Start and select on a hand-held game controller each need a small button, used now and then with a fingertip.
- Its window is round, 5.9 mm across at the housing's outer face, which lies 14.5 mm above the circuit board. The hole widens inward by 0.6° a side, and its guide tube ends 6.1 mm above the board.
- Below is a rubber dome with a flat top 5.5 mm across, 5.3 mm high when free. The button must keep it pressed to 4.9 mm, and it makes contact after a further 0.8 mm.
- The neighbouring button is 12 mm away, centre to centre.
- It must not fall out, and must be easy to find by touch without catching on the hand.
- It is dropped into the housing half from inside.
- Quantity: 600,000 a year.

Light use and a rubber dome that returns the button leave little to do but guide it and keep it in. A round cap with a flange does that, and it needn't be keyed because it may turn freely.

I injection mould it in ABS, parted under the flange and gated on the flange's hidden edge. The cap is 5.4 across at the top and 5.43 at the housing's outer face, which leaves 0.235 a side in the window, and widens downward with the same 0.6° as the hole. It is 11 high from a foot at 4.9, so it stands 1.4 proud. The finger finds it, and 0.6 of it still shows at contact. The top edge is rounded by 1.

The flange is 7.8 across and 1.2 thick, and meets the guide tube at 6.1. A core of about 2.4 keeps the wall near 1.5. The ring left at the foot rests directly on the 5.5 dome, so no ribs are needed.

The part in FreeCAD (millimetres):

```python
"""Menu button. Its foot is z = 0, 4.9 above the board's face, and its top looks to +z.
KEY_Z and MENU_TOP are heights from the middle of the board's thickness."""

from math import radians, tan

import FreeCAD as App
import Part
from FreeCAD import Vector

CAP_WALL = 1.5
DRAFT_ANGLE = 0.6
RIB_DRAFT = tan(radians(DRAFT_ANGLE))
BOARD = 1.6  # ordered to 0.1 either way
DOME_HIGH = 5.3
PRELOAD = 0.4
FLANGE = 1.2
KEY_FOOT = DOME_HIGH - PRELOAD
KEY_Z = BOARD / 2 + KEY_FOOT
MENU_KEY = (5.4, 5.4)
MENU_TOP = 16.7


def prism(radius, tip, root):
    """A round cap or slot: it has the radius at height tip, and widens with its draft down to root."""
    height = tip - root
    return Part.makeCone(radius + height * RIB_DRAFT, radius, height, Vector(0, 0, root))


high = MENU_TOP - KEY_Z
radius = max(MENU_KEY) / 2
edge = 1

cap = prism(radius, high, 0)
cap = cap.makeFillet(edge, [e for e in cap.Edges if e.CenterOfMass.z > high - 0.01])
cap = cap.fuse(prism(radius + FLANGE, FLANGE, 0))
cap = cap.cut(prism(radius - CAP_WALL, high - CAP_WALL - 0.2, -1))

result = cap.removeSplitter()
Part.show(result)
```
